Needed: 40,000 needles a year for the valve that throttles the cushion air of a cylinder. Depths run down from the inner face of a threaded retainer, which has 5.1 mm of M5x0.5 thread above that face. Below it a 7 mm bore ends at 6.7 mm in the sharp edge of a 3 mm hole. Air comes in from the side through a 2 mm duct centred at 5.5 mm and leaves through the hole. A 5 x 1 mm O-ring must seal the needle in the bore up to 15 bar, which pushes outward with 58 N, and its friction keeps the setting. A setter turns the needle by hand from outside, from shut to fully open in two to four turns, and it must not come out past the retainer.

Shut-off and fine throttling both come from a cone on the edge of the 3 mm hole. It narrows from 3.6 to 1.8 mm over 2.4 mm. From seated to fully open the needle travels 1.5 mm, which is three turns of the 0.5 mm pitch.

A 6.9 mm collar, 3.1 mm long, guides the needle in the 7 mm bore and carries the O-ring. Being wider than the M5 thread, it meets the retainer and ends the travel. The groove is 5.4 mm at its root, so the 1 mm cord has 0.8 mm of room and is squeezed 20%. Below the collar a 3.6 mm stem leaves space for air from the duct.

I turn it from C360 brass and plate it with nickel. At 11.8 mm long it is stiff enough to cut without support. A broached socket takes a 2 mm key, and a 4.3 mm neck gives the thread a clean end at the collar.

The part in build123d (millimetres):

```python
"""Cushion needle. z = 0 is the collar's upper face, which meets the retainer when fully open; +z points outward.

GLAND_DEPTH and VALVE_DEPTH run down from the outer face that the valve is bored from, 7 mm above the retainer's inner face.
"""

from math import radians, tan
from build123d import *

GLAND_DEPTH = 7
VALVE_D = 7
VALVE_DEPTH = 13.7
SEAT_D = 3
NEEDLE_D = 5
NEEDLE_HEAD = 5
NEEDLE_KEY = 2.05
NEEDLE_SOCKET = 2
NEEDLE_PILOT, NEEDLE_NECK = 2.6, (4.3, 0, 1.3)
COLLAR_D, COLLAR_L, STEM_D, TIP_D, CONE_L = 6.9, 3.1, 3.6, 1.8, 2.4
NEEDLE_GROOVE = (5.4, -2.2, 1.3)
NEEDLE_IN, NEEDLE_OUT = 1, 0.5  # travel to the seat and to the retainer
CONE_TOP = GLAND_DEPTH + NEEDLE_OUT + NEEDLE_IN - VALVE_DEPTH + CONE_L * (STEM_D - SEAT_D) / (STEM_D - TIP_D)
NEEDLE_POINT = [(TIP_D, CONE_TOP - CONE_L), (STEM_D, CONE_TOP), (STEM_D, -COLLAR_L), (COLLAR_D, -COLLAR_L), (COLLAR_D, 0)]
NEEDLE_TOP = [(NEEDLE_D - 0.8, NEEDLE_HEAD), (NEEDLE_D, NEEDLE_HEAD - 0.4), (NEEDLE_D, 0)]


def revolved(outline, solid=True):
    """An outline of (diameter, z) revolved about z; a solid one is closed along the axis."""
    ends = [(0, outline[-1][1]), (0, outline[0][1])] if solid else []
    with BuildPart() as body:
        with BuildSketch(Plane.XZ):
            with BuildLine():
                Polyline([(d / 2, z) for d, z in outline + ends], close=True)
            make_face()
        revolve(axis=Axis.Z)
    return body.part


def ring(d1, d2, z, width):
    return revolved([(d1, z), (d2, z), (d2, z + width), (d1, z + width)], solid=False)


def drilled(d, top, depth):
    """A blind hole toward -z, with the point of a 140 degree drill."""
    return revolved([(0, top), (d, top), (d, top - depth), (0, top - depth - d / 2 * tan(radians(20)))], solid=False)


with BuildPart() as needle:
    add(revolved(NEEDLE_POINT + NEEDLE_TOP[::-1]))
    for groove in (NEEDLE_GROOVE, NEEDLE_NECK):
        add(ring(VALVE_D, *groove), mode=Mode.SUBTRACT)
    add(drilled(NEEDLE_KEY, NEEDLE_HEAD - NEEDLE_SOCKET, NEEDLE_PILOT - NEEDLE_SOCKET), mode=Mode.SUBTRACT)
    with BuildSketch(Plane.XY.offset(NEEDLE_HEAD)):
        RegularPolygon(NEEDLE_KEY / 2, 6, major_radius=False)
    extrude(amount=-NEEDLE_SOCKET, mode=Mode.SUBTRACT)

result = needle.part
```
